- Encloses the back of a benchtop unit, behind its deck and controller board.
- Coordinates in mm: x from the middle, y from the unit's front, z from the bench.
- Floor: rear edge y 507.5, underside z 26, M4 threads at x ±60, z 30.5.
- Deck: rear ledge z 164.5, from y 445.5 to 458, with M3 threads at x ±40, y 452. Ahead of it the deck rises.
- Left wall: outer face x -95. The cover on it ends at y 465.
- Socket panel on the right: inner face x 118.5. It is screwed to this part with M3 screws at y 500, z 36.5 and 156, and comes off for service. Its top, z 164.5 to 166, is bent inward as far as x 95.3 and covers the unit there.
- Board: reaches x 117 and y 490.
- The housing must come off straight backward.
- 500 a year; spills and 70% ethanol; no load beyond handling.

Apart from the removable socket panel, everything that this part touches lies ahead of it, so I make it a back plate with three edges bent forward: top, left and right. It then pulls straight off to the rear. It is 1.5 mm 5052-H32, laser-cut, bent and powder-coated.

The top flange lies on the deck's ledge and starts at y 446, 0.5 mm behind the raised deck. Two M3 screws hold it there, and two M4 screws hold the back to the floor's edge.

The left flank lies against the wall and stops 1 mm short of the cover. The right return is only 17 mm deep, because it has to stay behind the board; it starts at y 492, 2 mm clear. It carries the socket panel in two pressed-in M3 nuts, since 1.5 mm of sheet would hold just three turns of thread.

The side bends end at z 161.5, 4.5 mm below the top, which leaves the corners open for bending.

The model, in build123d:

```python
"""Rear housing."""

from build123d import *

SUB = Mode.SUBTRACT
UP, DOWN, RIGHT, LEFT, REAR, FRONT = (0, 0, 1), (0, 0, -1), (1, 0, 0), (-1, 0, 0), (0, 1, 0), (0, -1, 0)
BOTH = (-1, 1)
WASHER = {3: 0.5, 4: 0.8}
CLINCH = {3: 4.2, 4: 5.4}
Y_ARM, Y_IN, Y_OUT = 89, 252, 383  # middle of the plate under the arm, in the input bay and in the output bay
X_READER = -220
SHEET, SIDE_T, HALF = 1.5, 3, 95  # panels, walls, half the width over the walls
INSIDE = HALF - SIDE_T
Y_FRONT, Y_BACK = 17.5, 509
FLOOR_Z0, FLOOR_Z1, EDGE_Z = 26, 34, 30.5  # the floor, and the screws into its edges
FOOT_H = 12
FEET = [(x, y) for x in (-81, 81) for y in (40, 452)]
SOCKET_Z0 = 30
WALL = 3
X_RIGHT = 120
Y_SEAM = 205
Y_COVER_END = 465
Z_HEM = 67
STUDS = [(x, z) for x in (-58, 58) for z in (85, 128)]
DOCK_T = 2
DOCK_RISE = 5
DOCK_WASHER = (16, 1.2)
CUP_X = -188
CUP_Y = (24, 348)
DECK_LEDGE = 164.5
BAY_L = 138
BAY_W = 115
Z_HOUSING = DECK_LEDGE + SHEET
PAWL_WEB = 138.5
PAWL_SETTER = (87, 9.5)  # the set screw that stops the shut pawl, and so sets its tip to a gauge
PULL_SOLENOID_HOLES = 15  # between the two holes, along x
SOLENOID_STROKE, SOLENOID_EYE, LINK_PIN = 1.7, 23.3, 2  # the part of the stroke that is used; the cross hole, drawn in
SOLENOID_Z = PAWL_WEB + LINK_PIN / 2 - SOLENOID_EYE - SOLENOID_STROKE
MAG_T = 2
BORE_L = 128.8
MAG_Z0 = 188
MAG_X = BORE_L / 2 + MAG_T
FOOT_X = (46, 64)
FOOT_Y = 53.5
BAR_X = BAY_L / 2 - 0.2
BAR_Y = BAY_W / 2 - 0.25
CROSSBAR = (72, 184.5)
HOOK_PIVOT = (51.5, 162.5)
HANDLE_Z = 471
PIVOT_L = 4
RAIL_X = -46
RAIL_Y = 236
RAIL_H = 24
BLOCK_HOLES = (19, 15)
OVERRUN = 2
SHUTTLE_Z0, SHUTTLE_Z1, SHUTTLE_HALF, Y_SCREW_Z = FLOOR_Z1 + RAIL_H, FLOOR_Z1 + RAIL_H + 5, 33, 82
Y_STOPS = (Y_ARM - OVERRUN - SHUTTLE_HALF, Y_OUT + OVERRUN + SHUTTLE_HALF)
NUT_BLOCK = 24
LIFT_ROD_Y = 31
LIFT = 53.5
NEST_Z0 = 119
NEST_Z1 = 125
NUT_FLANGE = 3.5
NEMA17 = 15.5
RAM_Z0 = SHUTTLE_Z1 + 0.3 + NUT_FLANGE
LIFT_STOP_Z, STOP_WASHER = NEST_Z0 - 26, (12, 1)  # the shoulders under the lift's bushes, and what meets them
NEST_SINK, HEAD_SINK = (8.5, 2.5), (6.5, 1.8)  # counterbores: the guide rods float on their screws until these are tightened
BEAM_T = 6
END_T = 8
BEAM_Y = (27, 151)
ARM_X = (-266, 80)
ARM_RODS, X_SCREW, X_STOPS = [(41, 181), (140, 176)], (131.5, 196), (X_READER - 3, 3)
SLAB_X = (33, 63)
HEAD_Z0 = 150
ROOF_Z = (174, 179)
DROP_X = 48
DROP_Y = 96
DROP_RODS = (74, 118)
GRIP_Z = 161
GRIP_WALL = (103, 109)
JAW_IN = 27
JAW_FLAG = (-26.5, 165)
LINK_L = 20
LINK_T = 2
STANDOFF = 10
CHAIN_X = 28.5
BRACKET_Y = 72
TRAY_X = -92
TRAY_Y = (44, 52)
TRAY_Z = (194, 200)
CLIP_LEGS = 2.4
CLIP_GRIP = CLIP_LEGS + WASHER[4]
BOARD_Y = (280, 346, 490)
BOARD_Z = 40
BOARD_T = 1.6
BOARD_HOLES = [(44, 285), (85, 285), (86, 372), (86, 408), (44, 485), (86, 485)]


def at(point, way=UP, x=None):
    """A place whose z axis points along way."""
    return Plane(point, x_dir=x, z_dir=way).location


def pair(x, y, z, way=UP):
    """Four places, mirrored in x and y."""
    return [at((i * x, j * y, z), way) for i in BOTH for j in BOTH]


def flange_of_motor(place, half=NEMA17):
    return [place * p for p in pair(half, half, 0)]


HERE, SHUTTLE, CARRIAGE = [Pos()], Pos(0, Y_IN), Pos(X_READER, 0)
BAYS = [Pos(0, Y_IN), Pos(0, Y_OUT)]
SIDES = [bay * Rot(Z=turn) for bay in BAYS for turn in (0, 180)]  # right then left, or rear then front, of each bay
JAWS = [CARRIAGE * Pos(0, Y_ARM) * Rot(Z=turn) for turn in (0, 180)]
CUPS = [Pos(CUP_X, y, DOCK_T) for y in CUP_Y]
Y_MOTOR = at((RAIL_X, Y_STOPS[1] + SIDE_T, Y_SCREW_Z), FRONT)
X_MOTOR = at((ARM_X[0] - END_T, *X_SCREW), RIGHT)
FLOOR_END, SHUTTLE_END = at((CHAIN_X, 220, FLOOR_Z1), UP, FRONT), at((CHAIN_X, -19, SHUTTLE_Z1), UP, FRONT)
TRAY_END, CARRIAGE_END = (at((x, y, sum(TRAY_Z) / 2), REAR, RIGHT) for x, y in ((TRAY_X + 12, TRAY_Y[1]), (0, BRACKET_Y + STANDOFF)))
CHAIN_ENDS = [FLOOR_END, SHUTTLE * SHUTTLE_END, TRAY_END, CARRIAGE * CARRIAGE_END]
SCREWS = {
    "Foot screw": ("ISO4762 M5x25", [at((x, y, FOOT_H - 3.4), DOWN) for x, y in FEET], HERE),
    "Wall screw": ("ISO7380 M4x10", [at((HALF, y, EDGE_Z), RIGHT) for y in (70, 190, 310, 470)] + [at((-HALF, 430, EDGE_Z), LEFT)], HERE),
    "Angle screw": ("ISO7380 M4x12", [at((-HALF - DOCK_T, y, EDGE_Z), LEFT) for y in (70, 190, 310)], HERE),
    "Dock screw": ("ISO4762 M4x8", [at((-110, y, 2 * DOCK_T + DOCK_RISE + DOCK_WASHER[1])) for y in (40, 330)], HERE),
    "Cup screw": ("ISO10642 M3x8", [at((i * 16.5, -i * 16.5, -DOCK_T), DOWN) for i in BOTH], CUPS),
    "Rail screw": ("ISO4762 M4x16", [at((RAIL_X, RAIL_Y - 150 + 60 * i, FLOOR_Z1 + 9.7)) for i in range(6)], HERE),
    "Bracket screw": ("ISO4762 M4x10", [at((RAIL_X + i * 11, y, FLOOR_Z1 + SIDE_T)) for y in (Y_STOPS[0] - 20, Y_STOPS[1] + 20) for i in BOTH], HERE),
    "Shuttle motor screw": ("ISO4762 M3x6", flange_of_motor(Y_MOTOR * Pos(Z=SIDE_T)), HERE),
    "Board screw": ("ISO4762 M3x12", [at((x, y, BOARD_Z + BOARD_T)) for x, y in BOARD_HOLES], HERE),
    "Shield screw": ("ISO7380 M4x8", [at((CHAIN_X, y, FLOOR_Z1 + SHEET)) for y in (305, 470)], HERE),
    "Solenoid screw": ("ISO7380 M3x5", [at((HALF + WASHER[3], 0, SOLENOID_Z + i * PULL_SOLENOID_HOLES / 2), RIGHT) for i in BOTH], SIDES),
    "Deck screw": ("ISO7380 M4x10", [at((i * HALF, y, 159.5), (i, 0, 0)) for i in BOTH for y in (185, 318, 440)], HERE),
    "Pawl block screw": ("ISO4762 M3x16", [at((87, i * 15, DECK_LEDGE)) for i in BOTH], SIDES),
    "Pawl set screw": ("ISO4026 M3x16", [at((*PAWL_SETTER, PAWL_WEB + 16))], SIDES),
    "Beam screw": ("ISO7380 M3x10", [at((i * HALF, y, z), (i, 0, 0)) for y in (24, 154) for i in BOTH for z in (128, 152)], HERE),
    "End plate screw": ("ISO10642 M3x12", [at((x, y, z), way) for y, way in ((BEAM_Y[0] - BEAM_T, FRONT), (BEAM_Y[1] + BEAM_T, REAR))
                                           for x in (ARM_X[0] - END_T / 2, ARM_X[1] + END_T / 2) for z in (168, 186)], HERE),
    "Arm rod screw": ("ISO10642 M4x16", [at((x, y, z), way) for x, way in ((ARM_X[0] - END_T, LEFT), (ARM_X[1] + END_T, RIGHT)) for y, z in ARM_RODS[x > 0:]], HERE),
    "Arm rod setting screw": ("ISO7380 M4x16", [at((ARM_X[1] + END_T, *ARM_RODS[0]), RIGHT)], HERE),  # floats in its hole, so that the rods are set parallel
    "Arm motor screw": ("ISO4762 M3x12", flange_of_motor(X_MOTOR * Pos(Z=END_T)), HERE),
    "Stop screw": ("ISO4762 M4x5", [at((x, BEAM_Y[1], 185), FRONT) for x in (X_STOPS[0] + SLAB_X[0] - 3.5, X_STOPS[1] + SLAB_X[1] + 3.5)], HERE),  # beside the lead screw
    "Panel screw": ("ISO7380 M4x8", [at((x, y, FLOOR_Z0 - SHEET), DOWN) for x, y in ((-15, 32), (45, 32), (80, 95), (80, 165), (80, 215), (80, 290))], HERE),
    "Housing top screw": ("ISO7380 M3x8", [at((i * 40, 452, Z_HOUSING)) for i in BOTH], HERE),
    "Housing rear screw": ("ISO7380 M4x8", [at((i * 60, Y_BACK, EDGE_Z), REAR) for i in BOTH], HERE),
    "Socket panel screw": ("ISO7380 M3x6", [at((X_RIGHT, 500, z), RIGHT) for z in (36.5, 156)], HERE),
    "Front panel screw": ("ISO7380 M4x10", [at((i * 78, Y_FRONT, 133), FRONT) for i in BOTH], HERE),
    "Front cover screw": ("TAPPING 4.2x13", [at((x, Y_FRONT + SHEET, z), REAR) for x, z in STUDS], HERE),
    "Side cover screw": ("ISO7380 M4x10", [at((HALF + WALL, y, z), RIGHT, way) for y, way in ((Y_SEAM - 11, REAR), (Y_COVER_END + 11, FRONT)) for z in (95, 135)], HERE),
    "Corner cover screw": ("ISO7380 M4x10", [at((HALF + WALL, y, Z_HEM - 10), RIGHT, UP) for y in (50, 170)], HERE),
    "Corner top screw": ("ISO4762 M4x14", [at((ARM_X[1], 92, 209), LEFT)], HERE),
    "Left cover screw": ("ISO4762 M4x10", [at((-HALF - WALL, y, 115), LEFT) for y in (180, 340, 445)], HERE),
    "Shuttle screw": ("ISO4762 M5x12", [Pos(RAIL_X) * p for p in pair(*BLOCK_HOLES, SHUTTLE_Z1)], [SHUTTLE]),
    "Nut block screw": ("ISO10642 M4x12", [at((RAIL_X, i * 6, SHUTTLE_Z0), DOWN) for i in BOTH], [SHUTTLE]),
    "Shuttle nut screw": ("ISO4762 M3x10", [at((RAIL_X + i * 8, -NUT_BLOCK / 2 - NUT_FLANGE, Y_SCREW_Z), FRONT) for i in BOTH], [SHUTTLE]),
    "Lift motor screw": ("ISO10642 M3x8", pair(NEMA17, NEMA17, SHUTTLE_Z1), [SHUTTLE]),
    "Guide screw": ("ISO4762 M4x12", pair(10.5, 39, SHUTTLE_Z0, DOWN), [SHUTTLE]),
    "Lift nut screw": ("ISO7380 M3x10", [at((0, i * 8, RAM_Z0 - NUT_FLANGE), DOWN) for i in BOTH], [SHUTTLE]),
    "Ram screw": ("ISO10642 M3x16", [at((i * 8.8, 0, NEST_Z1)) for i in BOTH], [SHUTTLE]),
    "Nest screw": ("ISO7380 M4x12", [at((0, i * LIFT_ROD_Y, NEST_Z1 - NEST_SINK[1])) for i in BOTH], [SHUTTLE]),
    "Lift stop screw": ("ISO7380 M4x8", [at((0, i * LIFT_ROD_Y, LIFT_STOP_Z - LIFT - STOP_WASHER[1]), DOWN) for i in BOTH], [SHUTTLE]),
    "Arm nut screw": ("ISO4762 M3x10", [at((SLAB_X[0] - NUT_FLANGE, X_SCREW[0], X_SCREW[1] + i * 8), LEFT) for i in BOTH], [CARRIAGE]),
    "Drop motor screw": ("ISO4762 M2.5x8", flange_of_motor(Pos(DROP_X, DROP_Y, ROOF_Z[1]), 11.5), [CARRIAGE]),
    "Cable bracket screw": ("ISO7380 M3x8", [at((SLAB_X[0] - SHEET, 58, z), LEFT) for z in (178.5, 186.5)], [CARRIAGE]),
    "Carriage clip screw": ("ISO7380 M4x8", [at((-44, BRACKET_Y, 199), FRONT, RIGHT)], [CARRIAGE]),
    "Wall clip screw": ("ISO7380 M4x10", [at((HALF, 120, 135), RIGHT, FRONT)], HERE),
    "Floor clip screw": ("ISO7380 M4x8", [at((55, y, FLOOR_Z1 + CLIP_GRIP), UP, RIGHT) for y in (250, 170)], HERE),
    "Chain screw": ("ISO10642 M3x8", [at((i * LINK_L / 4, 0, LINK_T)) for i in BOTH], CHAIN_ENDS),
    "Tray screw": ("ISO4762 M3x16", [at((ARM_X[1] + END_T, y, sum(TRAY_Z) / 2), RIGHT) for y in (60, 105)], HERE),
    "Drop rod screw": ("ISO7380 M3x8", [at((DROP_X, y, HEAD_Z0 + HEAD_SINK[1]), DOWN) for y in DROP_RODS], [CARRIAGE]),
    "Flag screw": ("ISO4762 M3x6", [at((JAW_FLAG[0], JAW_IN, JAW_FLAG[1]), FRONT)], JAWS[:1]),
    "Grip motor screw": ("ISO4762 M2x8", flange_of_motor(at((0, GRIP_WALL[1], GRIP_Z), REAR), 8), [CARRIAGE]),
    "Channel screw": ("ISO4762 M3x8", [at((x, j * FOOT_Y, MAG_Z0 + MAG_T)) for x in FOOT_X for j in BOTH], SIDES),
    "Crossbar screw": ("ISO4762 M3x16", [at((i * CROSSBAR[0], BAR_Y, CROSSBAR[1]), REAR) for i in BOTH], SIDES),
    "Hook screw": ("ISO4026 M4x5", [at((i * (BAR_X - 0.5), *HOOK_PIVOT), (i, 0, 0)) for i in BOTH], SIDES),
    "Handle screw": ("ISO7380 M4x6", [at((MAG_X + PIVOT_L, 0, HANDLE_Z), RIGHT)], SIDES),
}
CLEARANCE = {2: 2.4, 2.5: 2.9, 3: 3.4, 4: 4.5, 5: 5.5}


def screw_size(standard):
    kind, size = standard.split()
    return kind, *map(float, size.lstrip("M").split("x"))


def pin(d, z0, z1, places=HERE, mode=Mode.ADD):
    with Locations(*[p * Pos(Z=(z0 + z1) / 2) for p in places]):
        Cylinder(d / 2, abs(z1 - z0), mode=mode)


def drill(places, d, depth):
    pin(d, -depth, 0, places, SUB)


def clear(name, places=None):
    """Clearance holes for these screws."""
    kind, d, length = screw_size(SCREWS[name][0])
    drill(places or SCREWS[name][1], CLEARANCE[d], length)
    if kind == "ISO10642":
        with Locations(*(places or SCREWS[name][1])):
            Cone(0, 1.12 * d, 1.12 * d, align=(Align.CENTER, Align.CENTER, Align.MAX), mode=SUB)


def strip(plane, points, start, end, t=SHEET, radius=None):
    """Sheet that is bent along this middle line, with an inner radius of one thickness."""
    with BuildPart() as solid:
        with BuildSketch(plane.offset(start)):
            with BuildLine():
                FilletPolyline(*points, radius=(radius or t) + t / 2)
            trace(line_width=t)
        extrude(amount=end - start, dir=plane.z_dir)
    return solid.part


y, top, right, left = Y_BACK - SHEET / 2, Z_HOUSING - SHEET / 2, X_RIGHT - 1.5 * SHEET, -HALF - SHEET / 2
with BuildPart() as housing:
    add(strip(Plane.YZ, [(446, top), (y, top), (y, FLOOR_Z0)], -INSIDE, HALF - 0.3))
    add(strip(Plane.XY, [(right, BOARD_Y[2] + 2), (right, y), (0, y)], SOCKET_Z0, Z_HOUSING - 3 * SHEET))
    add(strip(Plane.XY, [(left, Y_COVER_END + 1), (left, y), (0, y)], FLOOR_Z0, Z_HOUSING - 3 * SHEET))
    clear("Housing top screw")
    clear("Housing rear screw")
    drill(SCREWS["Socket panel screw"][1], CLINCH[3], 2 * SHEET)

result = housing.part
```
